In a bench peristaltic pump, a locking lever presses a shoe against the tube through a sprung pin. Design the pin. It slides inside a hollow adjusting screw in the lever.

- **Screw, measured from its front face:** 2.5 mm hole to 3 mm deep, then 4.3 mm bore to 23.5 mm, and the end of a plug at 26.5 mm. The pin goes in from the rear and must not fall out of the front.
- **Spring between pin and plug:** 4 mm outside, 20.5 mm free, 11 N/mm, 22 N at the start.
- **Shoe:** its flat acetal back is 3.5 mm ahead of the screw's face at the lightest setting, where the pin just touches, and 0.5 mm at the hardest.
- **Load:** 55 N at most with the lever locked. As the lever closes, the pin meets the shoe up to about 9 degrees askew and slides about 2 mm across it.
- **Cleaning:** water or 70% ethanol.
- **Quantity:** 4,000 a year.

A stepped pin does the whole job: a thin stem reaches the shoe, and a thicker head stops at the screw's nose and carries the spring.

The stem is 6.5 mm long, 3 mm for the nose and 3.5 mm to reach the shoe. The head's length sets the preload. From the nose to the plug there are 23.5 mm, so a 5 mm head leaves 18.5 mm for the 20.5 mm spring: 2 x 11 = 22 N.

The stem is 2.42 mm across in its 2.5 mm hole and the head 4.2 mm in its 4.3 mm bore. Guided at both places, the pin stays straight while the shoe drags its tip sideways. The head's flat end also covers the full 4 mm of the spring.

A 0.3 mm chamfer blunts the edge that touches the acetal first. It leaves a flat 1.82 mm across, which presses with 55 / 2.6 = 21 MPa when the locked lever holds it square.

Stainless 303 withstands the wiping and turns easily. At 4,000 a year, turning from bar needs no special tool.

CAD program (FreeCAD, mm):

```python
"""Plunger. z = 0 is the shoulder under the head."""

import FreeCAD as App
import Part
from FreeCAD import Vector

LEVER_POST = (-41.5, -60.5)
SHOE_BACK = -48
HALF_W = 9
SCREW_BORE = 4.3
SCREW_NOSE = 3
PLUNGER_D, PLUNGER_HEAD, PLUNGER_OUT = 2.5, 5, SHOE_BACK - LEVER_POST[1] - HALF_W
CHAMFER = 0.3


def turned(*profile):
    """Revolves a profile of (radius, z) about Z."""
    points = [Vector(r, 0, z) for r, z in profile]
    half = Part.Face(Part.makePolygon(points + points[:1]))
    return half.revolve(Vector(0, 0, 0), Vector(0, 0, 1), 360)


stem, head, tip = PLUNGER_D / 2 - 0.04, SCREW_BORE / 2 - 0.05, -PLUNGER_OUT - SCREW_NOSE
plunger = turned(
    (0, tip),
    (stem - CHAMFER, tip),
    (stem, tip + CHAMFER),
    (stem, 0),
    (head, 0),
    (head, PLUNGER_HEAD),
    (0, PLUNGER_HEAD),
)

result = plunger
Part.show(result)
```
